A magnet piston in a 6 mm tube needs a core that lines up its rings and holds the piston together. One goes into each slide, 1,500 a year.

On it sit five steel yokes, 1.5 mm thick with a 2.53 mm bore, and four magnets, 3 mm thick with a 2.6 mm bore, in turn: 19.5 mm in all. A piston end closes each side. From the stack's face, each has a centring bore 2.53 mm in diameter and 1.8 mm deep, then a 2.4 mm clearance to 2.3 mm, then an M2 thread to 6.2 mm.

The yokes have only 0.2 mm of gap to the tube, and the magnets pull any offset further aside, so centring matters most. Axial load is up to 25 N. The core must not short-circuit the magnets. The air is filtered and free of oil.

Centring depends on diameter and straightness, and bright-drawn 2.5 mm rod already has both. I leave that surface alone, saw the rod to 30.5 mm and turn only the ends. The yokes then sit with 0.015 mm of play a side. Stainless 303 machines well and is practically non-magnetic, so it does not bridge the yokes.

The plain part is 22.3 mm long and stands 1.4 mm out of the stack at each side. It enters the piston ends' centring bores, so they are guided by the rod, not by the thread.

Beyond it comes a relief, 1.5 mm in diameter and 0.8 mm long, then 3.3 mm of M2 thread. The relief is the weakest section: 25 N on 1.77 mm² is 14 MPa. The tips end 5.5 mm from the stack and do not bottom in the threads.

The model, in build123d:

```python
"""Piston shaft."""

from build123d import *

LEAD_IN, DEBURR = 0.3, 0.15  # chamfers at the tips and at the ends of the plain part
MAGNETS, MAGNET_T, YOKE_T = 4, 3, 1.5
STACK_PITCH = MAGNET_T + YOKE_T
STACK_L = MAGNETS * STACK_PITCH + YOKE_T
SHAFT_D, SHAFT_M, SHAFT_END, SHAFT_THREAD, SHAFT_RELIEF = 2.5, 2, 5.5, 3.3, (1.5, 0.8)
SHAFT_L = STACK_L + 2 * SHAFT_END


def half_section(corners):
    """Half of a round piece's section, from (diameter, z) corners."""
    with BuildSketch(Plane.XZ) as section:
        Polygon(*[(d / 2, z) for d, z in corners], align=None)
    return section.sketch


(neck, relief), tip, c = SHAFT_RELIEF, SHAFT_L / 2, LEAD_IN
run_out, shoulder = tip - SHAFT_THREAD, tip - SHAFT_THREAD - relief
end = [(SHAFT_D, shoulder - DEBURR), (SHAFT_D - 2 * DEBURR, shoulder), (neck, shoulder), (neck, run_out), (SHAFT_M, run_out), (SHAFT_M, tip - c), (SHAFT_M - 2 * c, tip), (0, tip)]
with BuildPart() as shaft:
    revolve(half_section([*end, *((d, -z) for d, z in reversed(end))]), Axis.Z)

result = shaft.part
```
